Please design the piece that joins a track module's tension axle to the nose of its slide. The slide is a steel tube 25 mm wide and 30 mm high outside, 21 × 26 mm inside. Use the centre of its end face as datum.

The axle runs crosswise, 18 mm ahead of the datum and 8 mm below it. Its seat measures 22.035 to 22.056 mm and enters from the back. The wheels' midplane lies 0.5 mm in front of the datum. From that plane, the axle's 28 mm shoulder must stop 15 mm to the back, and a 28 mm collar must rest 15 mm to the front.

In the worst case one wheel puts 707 N on the axle, 49 mm from the midplane. The track's teeth pass 70 mm from the axle's centre. It works outdoors; 100 a year.

The axle sits too low for the tube itself: 8 mm plus the bore's 11 mm radius is 19 mm, and the tube ends at 15 mm. A solid block has to carry it.

I cut it from bright flat bar, 45 × 30 mm, in S355. The 30 mm width gives the shoulder and the collar their faces without machining. The body is 36 mm long, with 7 mm of steel before and behind the bore and 8.5 mm below.

A milled spigot, 20.2 × 25.2 mm and 8 mm long, enters the tube with 0.4 mm a side and locates the block for welding. The block overlaps the tube on all four sides, by at least 2 mm, so a fillet weld can run all round.

The 22 mm bore is reamed after welding, since heat would spoil a press fit. A 0.6 mm countersink at the back leads the axle in and clears the fillet under its shoulder.

CAD program (CadQuery, mm):

```python
"""Axle block. Its weld face is at x = 0, and the axle enters from +y.

The wheels' midplane is at y = 0 and the underside at z = 0, so the centre of the tube's end face, the brief's datum, lies at (0, 0.5, 27.5).
"""

import cadquery as cq

BELT_T = 9
CLEAT_H = 8
LEAD_IN = 0.8
FIXED_WHEEL_D = 170
TENSION_WHEEL_D = 180
TENSION_SHAFT_D = 22  # axle's seat
BORE_LEAD_IN = 0.6
WALL = 2
BEAM_H = 60
BEAM_W = 30
SLIDE_H = 30
SLIDE_W = 25
BLOCK_L, BLOCK_W, BLOCK_H = 36, 30, 45  # bright flat bar on the slide's nose, which carries the tension axle
BLOCK_AXLE_X, BLOCK_AXLE_Z = 18, 19.5  # from its weld face and its underside
SPIGOT_L, SPIGOT_R, SPIGOT_PLAY = 8, 2, 0.8  # it pilots the block in the slide
INNER_Z = CLEAT_H + BELT_T
FIXED_Z = INNER_Z + FIXED_WHEEL_D / 2
TENSION_Z = INNER_Z + TENSION_WHEEL_D / 2
BEAM_Z = FIXED_Z
SLIDE_Y = BEAM_W / 2 - WALL - SLIDE_W / 2
SLIDE_Z = BEAM_Z + BEAM_H / 2 - WALL - SLIDE_H / 2
BLOCK_Z = TENSION_Z - BLOCK_AXLE_Z
SPIGOT_W, SPIGOT_H = SLIDE_W - 2 * WALL - SPIGOT_PLAY, SLIDE_H - 2 * WALL - SPIGOT_PLAY
SPIGOT_Z = SLIDE_Z - BLOCK_Z

spigot = (
    cq.Workplane("YZ")
    .center(SLIDE_Y, SPIGOT_Z)
    .rect(SPIGOT_W, SPIGOT_H)
    .extrude(-SPIGOT_L)
    .edges("|X")
    .fillet(SPIGOT_R)
    .faces("<X")
    .chamfer(LEAD_IN)
)

result = (
    cq.Workplane("XY")
    .box(BLOCK_L, BLOCK_W, BLOCK_H, centered=(False, True, False))
    .union(spigot)
    .faces(">Y")
    .workplane(origin=(BLOCK_AXLE_X, BLOCK_W / 2, BLOCK_AXLE_Z))
    .cskHole(TENSION_SHAFT_D, TENSION_SHAFT_D + 2 * BORE_LEAD_IN, 90)
)
```
